The short jaw of a toy robot's claw has an inlay of contrasting colour in its curved back. With the jaw's pivot as origin, y toward its tip, x outward and z along the pivot, the inlay's opening reaches from z = −5.05 to 5.05. Its ends lie 0.08 mm outside the lines from (11.6, 16) to (14.8, 13) and from (15, 34) to (20.8, 33). Inward it may go as far as an arc through (11.6, 16), (13.6, 24) and (15, 34); outward nothing limits it. It touches nothing that the claw holds and only has to stay in when the toy is dropped. One goes in each robot, 50,000 a year.

This is a colour accent, so the aim is a clean edge from the cheapest possible tool. I use black ABS, which cements into a jaw of the same plastic and needs no paint.

The pad fills the opening with about 0.08 mm of room at its ends and 0.05 mm at its sides. Its outer face is an arc through (14.8, 13), (20.6, 22) and (20.8, 33), which gives a curved block about 20 mm long, 10 mm wide and 7 mm thick in the middle.

Solid, that thickness would sink and cool slowly. A slot 2.2 mm wide follows the curve from one side and stops 1.6 mm short of the other, which leaves walls of roughly 1.5 to 2.5 mm. The slot's open mouth is hidden against the side of the jaw's opening. Both sides taper from the middle plane, so a plain two-plate tool is enough.

The model, in build123d:

```python
"""Jaw pad."""

import math
from build123d import *

RIB_DRAFT = 0.6
JAW_PAD = (((14.8, 13), (20.6, 22), (20.8, 33)), ((15, 34), (13.6, 24), (11.6, 16)))


def grown(outline, by):
    """The outline that lies further out by so much."""
    points = [Vector(p) for run in outline for p in run]
    turn = math.copysign(1, sum(a.cross(b).Z for a, b in zip(points, points[1:] + points[:1])))
    moved = []
    for before, p, after in zip(points[-1:] + points, points, points[1:] + points[:1]):
        a, b = ((v - u).normalized().cross(Vector(0, 0, turn)) for u, v in ((before, p), (p, after)))
        moved.append(tuple(p + (a + b) * (by / (1 + a.dot(b))))[:2])
    return [[moved.pop(0) for _ in run] for run in outline]


def wire(outline, z=0.0):
    runs, edges = [[(*p, z) for p in run] for run in outline], []
    if len(runs) == 1:
        return Wire([Edge.make_spline(runs[0], periodic=True)])
    for run, after in zip(runs, runs[1:] + runs[:1]):
        if len(run) > 1:
            edges.append(Edge.make_spline(run) if len(run) > 3 else Edge.make_three_point_arc(*run) if len(run) == 3 else Edge.make_line(*run))
        edges.append(Edge.make_line(run[-1], after[0]))
    return Wire(edges)


def score(run, wide=1.2):
    """The outline of a groove along a run of points."""
    points = [Vector(p) for p in run]
    across = [(b - a).normalized().cross(Vector(0, 0, wide / 2)) for a, b in zip(points[:1] + points, points[1:] + points[-1:])]
    return [[tuple(p + n * way)[:2] for p, n in zip(points, across)][::way] for way in (1, -1)]


def prism(outline, z0, z1, grow=0):
    """An outline at z0 carried to z1, opening by its draft."""
    return Solid.make_loft([wire(outline, z0), wire(grown(outline, abs(z1 - z0) * math.tan(math.radians(grow))), z1)], ruled=True)


with BuildPart() as pad:
    add([prism(JAW_PAD, 0, side * 5, -RIB_DRAFT) for side in (1, -1)])
    add(prism(score(((14.6, 16.8), (16.6, 21.5), (17.6, 26.5), (17.8, 31.6)), 2.2), -3.4, 6, RIB_DRAFT), mode=Mode.SUBTRACT)

result = pad.part
```
